- Covers the power connections on a motor's flat top; comes off to change the lead.
- Datum: rear edge of the flat; x toward the shaft, y across, z up. The flat spans y -14 to 16.
- Under it: a plug on its header at x 5.4 to 9.2, y -5.9 to 2.1, 5.8 high; two thin leads that bend forward over it, up to 8.1 high; an earth lug of radius 2 at (4.2, 3.8).
- M2 threads at x 3.3 and 12.6, y ±10.5.
- The 7 mm cable leaves forward, its axis at y 0 and 4.6 up. A ferrule crimped on it as strain relief, 8 in diameter, lies at x 13.8 to 15.8; the hood's front must hold it back.
- A rubber seal comes with it: a frame 1 thick, to be pressed to 0.8, and at the front a block 2.6 long round the cable.
- Height up to 15; case at 90 C; IP40.
- 10,000 a year.

A hollow insulating cover at this volume is a moulding, here in flame-retardant PA6-GF30. It measures 20 x 26 mm and is 10.4 mm high. The chamber is 13 mm wide and 9.1 mm high, which takes plug and lug side by side and leaves 1 mm over the bent leads and 0.5 mm over the ferrule. The front and rear walls are 1.6 mm and the roof 1.3 mm.

A rebate 0.8 mm deep under the rear and side walls presses the seal's frame to its fitted thickness, while the hood itself lands on metal. At the front the rubber block seals instead.

The screws stand outside the chamber, on seats 7 mm up, in pockets open to the side. The shoulders there would be solid, so each has a cored pocket between its screws. Everything else draws straight up or down, with 0.6 to 1° of draft; only the 7.2 mm cable hole needs a side pin.

The model, in CadQuery:

```python
"""Power hood. Origin: the middle of the rear lower edge; X points to the shaft end."""

import math
import cadquery as cq

HOOD_L, HOOD_W, HOOD_H = 20, 26, 10.4
HOOD_SIDE_L, HOOD_NOSE_W, HOOD_SHOULDER, HOOD_TOP_W = 14.7, 14, 6.6, 17
HOOD_SCREWS = [(along, across) for across in (-10.5, 10.5) for along in (3.3, 12.6)]
HOOD_POCKET_W, HOOD_SEAT = 4.7, 7
POWER_CABLE_D, POWER_CABLE_H = 7, 4.6
HOOD_WALL, HOOD_ROOF, HOOD_ROOM_W = 1.6, 1.3, 13
CORING_Y, CORING_L, CORING_W, CORING_H = 9.9, 4, 3, 5.6
SEAL_WEB = 0.8
SEAL_FITTED = 0.8
MOULD_DRAFT, PIN_DRAFT = 1, 0.6
M2_CLEAR = 2.3


def hood_outside():
    """The hood's outer body, with its sloping shoulders and screw pockets."""
    side = [(0, HOOD_W / 2), (HOOD_SIDE_L, HOOD_W / 2), (HOOD_L, HOOD_NOSE_W / 2)]
    body = (
        cq.Workplane("XY")
        .polyline([(x, -y) for x, y in side] + side[::-1])
        .close()
        .extrude(HOOD_H, taper=MOULD_DRAFT)
    )
    side = [(HOOD_W / 2, 0), (HOOD_W / 2, HOOD_SHOULDER), (HOOD_TOP_W / 2, HOOD_H)]
    shoulders = (
        cq.Workplane("YZ")
        .polyline(side + [(-y, z) for y, z in side[::-1]])
        .close()
        .extrude(HOOD_L)
    )
    # The pockets are drawn on the top, looking down: local x is the hood's Y
    pockets = (
        cq.Workplane("YX", origin=(0, 0, HOOD_H))
        .pushPoints([(math.copysign(HOOD_W / 2, y), x) for x, y in HOOD_SCREWS])
        .slot2D(HOOD_W - 2 * abs(HOOD_SCREWS[0][1]) + HOOD_POCKET_W, HOOD_POCKET_W)
        .extrude(HOOD_H - HOOD_SEAT, taper=MOULD_DRAFT)
    )
    return body.intersect(shoulders).cut(pockets)


def hood_seal_outline():
    """The rebate in the hood's underside: it runs under the rear and side walls."""
    length = HOOD_L - 2 * HOOD_WALL + SEAL_WEB
    return (
        cq.Sketch()
        .push([(HOOD_L - HOOD_WALL - length / 2, 0)])
        .rect(length, HOOD_ROOM_W + 2 * SEAL_WEB)
        .reset()
        .vertices()
        .fillet(1)
    )


def hood_chamber():
    outline = (
        cq.Sketch()
        .push([(HOOD_L / 2, 0)])
        .rect(HOOD_L - 2 * HOOD_WALL, HOOD_ROOM_W)
        .reset()
        .vertices()
        .fillet(1)
    )
    return (
        cq.Workplane("XY")
        .placeSketch(outline)
        .extrude(HOOD_H - HOOD_ROOF, taper=MOULD_DRAFT)
        .faces(">Z")
        .edges()
        .fillet(0.5)
    )


def hood_room():
    """All that is cored from below: chamber, rebate, screw holes, and a pocket in each shoulder."""
    rebate = cq.Workplane("XY").placeSketch(hood_seal_outline()).extrude(SEAL_FITTED, taper=MOULD_DRAFT)
    coring_outline = (
        cq.Sketch()
        .push([((HOOD_SCREWS[0][0] + HOOD_SCREWS[1][0]) / 2, side * CORING_Y) for side in (-1, 1)])
        .rect(CORING_L, CORING_W)
        .reset()
        .vertices()
        .fillet(0.8)
    )
    coring = cq.Workplane("XY").placeSketch(coring_outline).extrude(CORING_H, taper=MOULD_DRAFT)
    # The screw holes run on into the open pockets above the seats
    screw_holes = (
        cq.Workplane("XY")
        .pushPoints(HOOD_SCREWS)
        .circle(M2_CLEAR / 2 + 0.05)
        .extrude(HOOD_SEAT + 1, taper=PIN_DRAFT)
    )
    return hood_chamber().union(rebate).union(coring).union(screw_holes)


cable_hole = (
    cq.Workplane("YZ", origin=(HOOD_L, 0, 0))
    .center(0, POWER_CABLE_H)
    .circle(POWER_CABLE_D / 2 + 0.1)
    .extrude(-2 * HOOD_WALL)
)

result = hood_outside().cut(hood_room()).cut(cable_hole)
```
